- Covers the wheels and frame inside one rubber track of a firefighting robot, so that rubble and dragged hose don't catch in them.
- Datum: x forward from the robot's middle, z up from the floor, in mm.
- Fixed to five posts, 30 across, tapped M8, at (-528, 140), (264, 140), (-380, 325), (360, 325) and (690, 255). Their end faces share one plane. The track's outer edge lies 3 mm outboard of it.
- The track's inner face runs at z 40 below and z 467 above. In front it rounds (770, 350) at radius 117, and this front end can spring back 20 mm. From there it slopes down to a wheel of radius 70 at (660, 110). At the rear it rises from a like wheel at (-660, 110) to the sprocket, of radius 137 at (-800, 330).
- At the rear a turning hub cap of radius 108 sits at (-800, 330).
- It carries no load but knocks and rubbing, in mud, water and heat.
- It comes off whenever the track is changed or tightened: the grease valve for that stands behind it, at (555, 350), and ends 6.5 mm short of the posts' end faces.
- 60 a year.

The plate has to fill the track's loop without touching a moving track, and come off easily. At 60 a year a flat laser-cut blank needs no tool. S235 can be hammered straight after a knock.

It is 3 mm thick, so its face ends flush with the track's edge, and it weighs about 12 kg, which one person can lift. The nose has a 90 mm radius about the front wheel's centre. That leaves 27 mm to the track, and 7 mm when the wheel springs back by 20. The top edge at z 440 keeps the same 27 mm. The lower edge stays at z 92 to 104, more than 50 mm over the track's flat lower run, so stones can drop out. The rear edge passes the hub cap with 26 mm to spare, and the lower rear corner passes the rising track with 21 mm.

Five 12 mm holes take the M8 screws with 2 mm of play each way, since posts welded over 1.2 m can stray by 2 mm; the usual 9 mm holes would give only 0.5 mm. Washers 24 mm across, under the screws' heads, span the holes. If the plate sits 2 mm too far forward, the wheel still clears it by 5 mm when it springs back. The three lower rear and front corners are rounded to 25 mm, so that a hose slides past.

The model, in CadQuery:

```python
"""Side plate, drawn flat: x forward from the robot's middle, y up from the floor (the brief's z), z = 0 at mid-thickness."""

import math

import cadquery as cq

BEAM_X = (-380, 200)
IDLER = (770, 350)
SKIRT_T = 3
SKIRT_NOSE_R = 90
SKIRT_OUTLINE = [(668, 92), (-728, 104), (-768, 152), (-665, 280), (-668, IDLER[1] + SKIRT_NOSE_R)]
STANDOFFS, SHORT_STANDOFFS = [(-528, 140), (264, 140), (BEAM_X[0], 325)], [(360, 325), (690, 255)]
SKIRT_HOLE = 12  # for M8 screws with 24 mm washers; the welded posts can stray by 2 mm


def nose_point(angle):
    """Point on the nose arc around the idler, angle in degrees from +x."""
    a = math.radians(angle)
    return (IDLER[0] + SKIRT_NOSE_R * math.cos(a), IDLER[1] + SKIRT_NOSE_R * math.sin(a))


plate = (
    cq.Workplane("XY")
    .polyline([*SKIRT_OUTLINE, (IDLER[0], IDLER[1] + SKIRT_NOSE_R)])
    .threePointArc(nose_point(90 - 125 / 2), nose_point(90 - 125))
    .close()
    .extrude(SKIRT_T / 2, both=True)
)

# round the three lowest corners
plate = plate.edges("|Z").sort(lambda e: e.Center().y)[:3].fillet(25)

result = (
    plate.faces(">Z")
    .workplane(origin=(0, 0, 0))
    .pushPoints(STANDOFFS + SHORT_STANDOFFS)
    .hole(SKIRT_HOLE)
)
```
